- Purpose: soak up the crash when a palletizing robot's turntable runs into its end stop. One element lies on each side of a sliding steel tongue, and each is used once.
- Energy: 7.2 kJ, within 130 mm of travel. The mean force should stay under 90 kN to spare the castings.
- It lies in a slot through the turntable's floor, 54 wide, which ends 160 from the tongue's face. Only its far end rests in a nest in the turntable's underside, 46 wide and 40 deep, with an end wall 181.5 from the tongue's face.
- The tongue's face is flat and 50 wide.
- An M5 thread, 11 deep, stands in the nest's floor on the centreline, 171.5 from the tongue's face. It is reached only from the open side.
- It must not rattle out, and a depot has to be able to replace it cheaply.
- 300 a year, plus spares.

7.2 kJ in 130 mm asks for at least 55 kN, held steady. A thin square tube folding up on itself does that, and it is stock material: S235, 38.1 square with a 3 mm wall, sawn to 180 and drilled.

I calculate 77 kN of folding force. Over 115 mm that is 8.9 kJ, under the 90 kN limit. That holds for a tube that folds freely. Its folds would stand out by about 15, and the slot leaves 8 on each side, so they will meet its walls, which can raise the force past the limit. The figure needs one test on a press, with the tube in a slot 54 wide.

A Ø16 hole through both side walls, 15 from the tongue's end, weakens the tube there, so that the first fold starts at the struck end.

At 170 from that end the inner wall has a 5.5 hole for an M5 screw. The outer wall has a 9 hole that lets the screw's head and key through. That is 10 from the far end, where the folds should not reach, so the screw keeps its hold. The length leaves 1.5 of play to the tongue.

The model, in CadQuery:

```python
"""Crush tube. x runs from the struck end, which lies 1.5 from the tongue's face; z = 0 lies on the nest's floor, and +z points down in the robot."""

import cadquery as cq

CRUSH_SIDE = 38.1
CRUSH_WALL = 3
CRUSH_CORNER = 6
CRUSH_LENGTH = 180
CRUSH_SCREW = (CRUSH_LENGTH - 10, 0)
CRUSH_HOLES = ((CRUSH_SIDE, 9), (CRUSH_WALL, 5.5))  # (z, diameter)
CRUSH_TRIGGER = 16  # starts the first fold, at the tongue's end

crush = (
    cq.Workplane("YZ", origin=(0, 0, CRUSH_SIDE / 2))
    .rect(CRUSH_SIDE, CRUSH_SIDE)
    .extrude(CRUSH_LENGTH)
    .edges("|X")
    .fillet(CRUSH_CORNER)
    .faces("<X or >X")
    .shell(-CRUSH_WALL)
)

for z, d in CRUSH_HOLES:
    crush = crush.cut(
        cq.Workplane("XY", origin=(0, 0, z)).center(*CRUSH_SCREW).circle(d / 2).extrude(-CRUSH_WALL)
    )

crush = crush.cut(
    cq.Workplane("XZ", origin=(15, 0, CRUSH_SIDE / 2))
    .circle(CRUSH_TRIGGER / 2)
    .extrude(CRUSH_SIDE / 2, both=True)
)

result = crush
```
